Twenty times a year, a buoy's hull needs a rim that carries both its inner deck and its removable hood. Sizes are from the buoy's axis. Below stands a polyethylene drum, 700 mm outside and 684 inside, with lifting lugs at 30 and 210 degrees. The deck takes fourteen M6 screws from above on a 620 mm circle, evenly from 0 degrees. The hood's flat floor has a 706 mm opening and 904 mm across its flats; thirty-six M6 screws reach it from below on a 754 mm circle, evenly from 5 degrees, through steel sleeves 9 mm across and 12 long. Its three 8 mm guide pins point down on an 814 mm circle at 0, 110 and 240 degrees. The hood joint must hold out 1 m of sea water, while hull and hood may differ by 15 K.

To weld to the drum, the ring is HDPE, routed from sheet and faced to 12 mm, the length of the sleeves, so the screws clamp steel and not creeping plastic.

It runs from 594 to 824 mm across: inward far enough for the deck's inserts, outward past the guide pins. Two grooves, 8 wide and 4.5 deep, take 6 mm O-rings squeezed by 25 %. They lie at 724 and 784 mm middle diameter, one on each side of the screws, so neither ring pries the joint open.

Polyethylene grows about 0.2 mm per metre and kelvin, so 15 K moves a screw 377 x 0.0002 x 15 = 1.1 mm. The 14 mm holes give each sleeve 2.5 mm each way. For the same reason the pins run in radial notches, 9 mm wide and open at the rim: they centre the hood, yet leave it free to grow.

CAD program (CadQuery, mm):

```python
"""Hull flange."""

import math
import cadquery as cq

INSERT_HOLE = 9
FLANGE_OD, FLANGE_ID, FLANGE_T = 824, 594, 12
DECK_PCD, DECK_SCREWS = 620, 14
HOOD_PCD, HOOD_SCREWS = 754, 36
HOOD_GROOVE_W = 8
HOOD_GROOVE_DEPTH = 4.5
HOOD_GROOVES = [HOOD_PCD - 30, HOOD_PCD + 30]  # middle diameters: one ring on each side of the screws, so neither pries the joint open
HOOD_SLEEVE_HOLE = 14
GUIDE_ANGLES = (0, 110, 240)
GUIDE_PCD = 814
GUIDE_NOTCH, GUIDE_FLOAT = 9, 3  # radial notches in the flange's rim centre the pins, and let either part grow


def polar(radius, angle):
    return radius * math.cos(math.radians(angle)), radius * math.sin(math.radians(angle))


def ring_of(diameter, count, start=0):
    return [polar(diameter / 2, start + k * 360 / count) for k in range(count)]


DECK_HOLES = ring_of(DECK_PCD, DECK_SCREWS)
HOOD_HOLES = ring_of(HOOD_PCD, HOOD_SCREWS, 180 / HOOD_SCREWS)


flange = (
    cq.Workplane("XY")
    .circle(FLANGE_OD / 2)
    .circle(FLANGE_ID / 2)
    .pushPoints(DECK_HOLES)
    .circle(INSERT_HOLE / 2)
    .pushPoints(HOOD_HOLES)
    .circle(HOOD_SLEEVE_HOLE / 2)
    .extrude(FLANGE_T)
)

for angle in GUIDE_ANGLES:
    notch = (
        cq.Workplane("XY")
        .center(FLANGE_OD / 2, 0)
        .slot2D(FLANGE_OD - GUIDE_PCD + 2 * GUIDE_FLOAT + GUIDE_NOTCH, GUIDE_NOTCH)
        .extrude(FLANGE_T)
        .rotate((0, 0, 0), (0, 0, 1), angle)
    )
    flange = flange.cut(notch)

for middle in HOOD_GROOVES:
    groove = (
        cq.Workplane("XY")
        .workplane(offset=FLANGE_T)
        .circle((middle + HOOD_GROOVE_W) / 2)
        .circle((middle - HOOD_GROOVE_W) / 2)
        .extrude(-HOOD_GROOVE_DEPTH)
    )
    flange = flange.cut(groove)

result = flange
```
